- Sits round the steering stem of a child's tricycle. It carries the frame's weight on the fork and limits the steering.
- Datum: the steering axis, at the part's upper face.
- Stem: 25.4 mm tube through the middle, to which the part is fixed.
- Lower steering bush: its 34.2 mm flange turns on the upper face.
- Stop lug on the frame: 10 mm wide and 3 mm thick, with its inner face 17.5 mm behind the axis. It reaches 3.5 mm below the datum.
- The part turns 45 degrees each way from straight ahead, then meets the lug's sides.
- Stop load: 30 Nm.
- Fork crown: its top is 11.5 mm below the datum.
- Any opening that the lug moves in is under 5 mm wide, for fingers.
- Outdoor use; 20,000 a year.

Two plain stops would leave an open gap that closes on a finger as the bar turns. I run the lug in a closed curved slot instead. It is 4.8 mm wide, so a 5 mm probe stays out, and the 3 mm lug still has play on both faces.

At 19 mm from the axis, 30 Nm becomes 1,580 N on one end of the slot. The metal there is 5 mm wide and 4 mm thick. Taken alone as a short cantilever with a 2.75 mm lever, it sees about 260 MPa. Mild steel would yield, so the ring is S355. The 4 mm band outside the slot ties both ends together and takes a share.

The disc round the stem is 34 mm across, to match the bush's flange, with a 25.6 mm bore. The part is flat and of one thickness, so bore, slot and outline are stamped at three stations. It is welded to the stem from below, which keeps the upper face clean for the bush.

The model, in CadQuery:

```python
"""Crown ring. The origin is on the steering axis at the lower face, 4 mm below the brief's datum; +Z is up and +Y is to the rear."""

import math

import cadquery as cq

LOCK = 45
RING_D, RING_BORE, RING_T, STOP_SLOT = 34, 25.6, 4, 4.8
LUG_W = 10


def stop_sector(radius, beside):
    """What the lug sweeps from lock to lock, and so much beside it, out to a radius."""
    half = LUG_W / 2 + beside
    s, c = math.sin(math.radians(LOCK)), math.cos(math.radians(LOCK))
    x0, y0 = half * c, -half * s
    x1, y1 = x0 + 2 * radius * s, y0 + 2 * radius * c
    disc = cq.Workplane("XY").circle(radius).extrude(RING_T)
    return (
        cq.Workplane("XY")
        .polyline([(0, 0), (x0, y0), (x1, y1), (-x1, y1), (-x0, y0)])
        .close()
        .extrude(RING_T)
        .intersect(disc)
    )


ring = cq.Workplane("XY").circle(RING_D / 2).extrude(RING_T)

slot = (
    stop_sector(RING_D / 2 + STOP_SLOT, 0)
    .cut(ring)
    .edges("|Z")
    .filter(lambda e: abs(e.Center().x) > 1)
    .fillet(0.7)
)

bore = cq.Workplane("XY").circle(RING_BORE / 2).extrude(RING_T)

result = (
    stop_sector(RING_D / 2 + STOP_SLOT + RING_T, RING_T + 1)
    .union(ring)
    .edges("|Z")
    .filter(lambda e: abs(e.Center().x) > RING_D / 2 + 1)
    .fillet(RING_T)
    .cut(slot)
    .cut(bore)
)
```
